The plastic table of a big router is made of panels that meet along the bed's centre line. Steel cross members hold them up, but between two members the seam would hang free. This part fills that gap.

Requirements, with the rear cross member's face as y = 0 and the panels' underside as z = 0:
- The next cross member's face is at y = 205. Both members are at least 100 mm deep, with their tops at z = 0.
- Both panel edges need support, at least 25 mm each side of the seam.
- Under half of the pieces stands an 80 x 80 post, from y = 0 to 80, whose top is at z = -80.
- A hold-down roller can put its whole 690 N on the seam when the work is narrow.
- 400 a year, for a frame that is stress-relieved hot and painted.

Strength hardly matters here. 690 N in the middle of 205 mm gives 35 N·m, about 1 MPa in an 80 x 80 x 5 tube. Width and height decide.

An 80 mm wide tube has a 60 mm flat between its rounded corners, which puts 30 mm under each side of the seam, more than the 25 asked for. An 80 mm height reaches exactly from the panels down to the post. So square S235 tube fits both needs, and a saw cut to 205 mm does nearly all the shaping. Flat bar on edge would reach the post too, but it would not support both panels.

The piece is welded between the two members, which closes both ends. A 7 mm hole at mid-length in the underside lets the air out during welding and stress relief. At y = 102.5 it clears the post, which ends at 80, so the same piece can be used with or without one.

The model, in CadQuery:

```python
"""Short bearer. The tube runs along x, with the origin at its centre: the brief's y is x + 102.5 here, and its z is z - 40."""

import cadquery as cq

VENT_D = 7
TIE_TUBE = (80, 80, 5)
MEMBER_TUBE = (80, 100, 6)
PANEL_L = 1220
GRID = 32.5
CELLS = (45, 36)
GROOVE_YS = [PANEL_L / 2 + (j - CELLS[1] / 2) * GRID for j in range(CELLS[1] + 1)]
PAD_ROWS = (8, 28)
MEMBER_STEPS = (0, GROOVE_YS[PAD_ROWS[0]], PANEL_L / 2, GROOVE_YS[PAD_ROWS[1]])  # four under each panel, and bearers under the middle seam


def box_tube(section, length):
    w, h, wall = section
    outer = cq.Workplane("XY").box(length, w, h).edges("|X").fillet(2 * wall)
    inner = cq.Workplane("XY").box(length, w - 2 * wall, h - 2 * wall).edges("|X").fillet(wall)
    return outer.cut(inner)


length = MEMBER_STEPS[1] - MEMBER_TUBE[0]

# weld vent
vent = (
    cq.Workplane("XY", origin=(0, 0, -TIE_TUBE[1] / 2))
    .circle(VENT_D / 2)
    .extrude(TIE_TUBE[2])
)

result = box_tube(TIE_TUBE, length).cut(vent)
```
